A flooded thruster motor on an underwater vehicle needs a tail fairing that covers its shaft nut and lets the water close smoothly behind the hub. Take the rear face of the motor base as zero. The base is 38 mm across, with a step of 34.7 mm diameter over its last 2 mm; two pilot holes for 2.9 mm thread-forming screws lie 12.5 mm either side of the axis. A bush flange of 11 mm, a 9 mm washer and an M4 lock nut turn or sit on the axis, and the shaft ends 8.3 mm behind the face. A 5.5 mm motor lead leaves the base parallel to the axis, 10.5 mm from it and square to the line of the screws. It works in sea water down to 300 m; 320 are needed a year.

The cone carries almost no load, but it has a curved outside, a pocket and three off-axis bores. Sintered PA12 gives all of that without tooling, and the piece is small enough to nest many in one build.

The outside is half an ellipse, 38 mm across to match the hub and 30 mm long. A lip 2 mm high with a 35 mm bore slips over the base's step and centres the cone.

A pocket 12 mm across and 12 mm deep clears the bush flange by 0.5 mm all round and the shaft's end by nearly 4 mm. The lead runs straight through a 6.4 mm hole, which leaves 1.3 mm of wall to the pocket. The screw heads sit at the bottom of 6.2 mm bores on 3 mm of material, so a 9.5 mm screw still reaches 6.5 mm into the base.

The part in CadQuery (millimetres):

```python
"""Motor cone. The motor base's rear face is at z = -28, and the tail points to -z."""

import cadquery as cq

CLEAR = {3: 3.4, 4: 4.5, 5: 5.5, 6: 6.6, 8: 9}
SIDES = (-1, 1)
HUB_D, BASE_Z, CONE_LIP, CONE_L, CONE_SCREW, CONE_SEAT = 38, (-28, -18), (35, 2), 30, 12.5, 3
LEAD_R, LEAD_HOLE = 10.5, 6.4

CONE_SCREWS = [(0, s * CONE_SCREW) for s in SIDES]

z0 = BASE_Z[0]
lip_d, lip_h = CONE_LIP
cone = (
    cq.Workplane("XZ")
    .moveTo(0, z0 - CONE_L)
    .ellipseArc(HUB_D / 2, CONE_L, 270, 360)
    .lineTo(HUB_D / 2, z0 + lip_h)
    .lineTo(lip_d / 2, z0 + lip_h)
    .lineTo(lip_d / 2, z0)
    .lineTo(0, z0)
    .close()
    .revolve(360, (0, 0), (0, 1))
)

base = cq.Workplane("XY", origin=(0, 0, z0))
seat = cq.Workplane("XY", origin=(0, 0, z0 - CONE_SEAT))
cone = (
    cone
    .cut(base.circle(6).extrude(-12))  # room for the shaft's nut
    .cut(base.center(-LEAD_R, 0).circle(LEAD_HOLE / 2).extrude(-2 * CONE_L))
    .cut(seat.pushPoints(CONE_SCREWS).circle(3.1).extrude(-CONE_L))
    .cut(seat.pushPoints(CONE_SCREWS).circle(CLEAR[3] / 2).extrude(CONE_SEAT))
)

result = cone
```
